An adjustable relief valve on a tractor's brake circuit has its spring in oil and its setting screw in air. We need the piece between them: 3,000 a year, in mineral oil at -20 to 100 °C.

Heights are from the valve body's flange face, positive towards the screw.

- Bore: 6.35 mm from -9 to +5 mm, then a wall with a 3.2 mm hole from +5.5 to +7.5 mm.
- Screw tip: at +8 mm as set; adjustable from +7.5 to +9.5 mm. The piece must follow it over this whole range.
- Spring: 5.9 mm outside, 0.8 mm wire; its upper end must be at -2.5 mm as set. Keep it central.
- Poppet: its 3 mm stem ends at -12 mm when shut. It must stop after 2 mm of lift as set.
- No oil may reach the screw's thread.
- Greatest push from the poppet: 50 bar on a 3 mm seat, 5 MPa x 7.1 mm² = 35 N.

The piece is a small piston with a rod at each end, turned in one from free-cutting steel bar.

- **Piston:** 6.3 mm in diameter, 0.05 mm smaller than the bore, and 6 mm long. From -2.5 mm it reaches +3.5 mm, so it can rise the full 1.5 mm before the bore ends at +5 mm.
- **Seal:** a groove 1.5 mm wide with a 4.7 mm root takes an O-ring of 1 mm cord. The space left is (6.35 - 4.7) / 2 = 0.825 mm, a squeeze of about 17%. The groove sits mid-length, with 2.25 mm of piston on each side to guide it.
- **Outer rod:** 3 mm in diameter, through the 3.2 mm hole. It stands 4.5 mm above the piston and so meets the screw at +8 mm.
- **Inner rod:** 3 mm in diameter and 7.5 mm long. It ends at -10 mm, which stops the poppet after 2 mm as set; the stop moves with the screw, giving 1.5 mm with the screw at +7.5 mm and 3.5 mm at +9.5 mm. The rod clears the 4.3 mm inside of the spring by 0.65 mm a side; it is the bore that keeps the spring central, with (6.35 - 5.9) / 2 = 0.225 mm a side.

The rods see only 35 / 7.1 = 5 MPa, so no hardening is needed.

The model, in build123d:

```python
"""Relief follower. z = 0 is the piston's inner face, at -2.5 mm in the brief's heights; z points towards the screw."""

from build123d import *

PLAY = 0.05
FOLLOWER_BORE = 6.35
SCREW_FLOOR = 7.5
SCREW_GAP = 0.5
RELIEF_STEM_D = 3
FOLLOWER = 6
FOLLOWER_Z = -2.5
FOLLOWER_STEM = 7.5
FOLLOWER_RING = (4.7, 1)
FOLLOWER_GROOVE = 1.5
SCREW_TIP = SCREW_FLOOR + SCREW_GAP
UP, DOWN = (Align.CENTER, Align.CENTER, Align.MIN), (Align.CENTER, Align.CENTER, Align.MAX)


def section(*points):
    """Half the section of a round piece, from (diameter, z) points."""
    with BuildSketch(Plane.XZ) as half:
        with BuildLine():
            Polyline([(d / 2, z) for d, z in points], close=True)
        make_face()
    return half.sketch


def band(root, z0, z1, outside=50):
    return section((root, z0), (outside, z0), (outside, z1), (root, z1))


with BuildPart() as p:
    Cylinder((FOLLOWER_BORE - PLAY) / 2, FOLLOWER, align=UP)
    Cylinder(RELIEF_STEM_D / 2, FOLLOWER_STEM, align=DOWN)
    Cylinder(RELIEF_STEM_D / 2, SCREW_TIP - FOLLOWER_Z, align=UP)  # reaches through the roof to the screw
    revolve(band(FOLLOWER_RING[0], (FOLLOWER - FOLLOWER_GROOVE) / 2, (FOLLOWER + FOLLOWER_GROOVE) / 2), Axis.Z, mode=Mode.SUBTRACT)

result = p.part
```
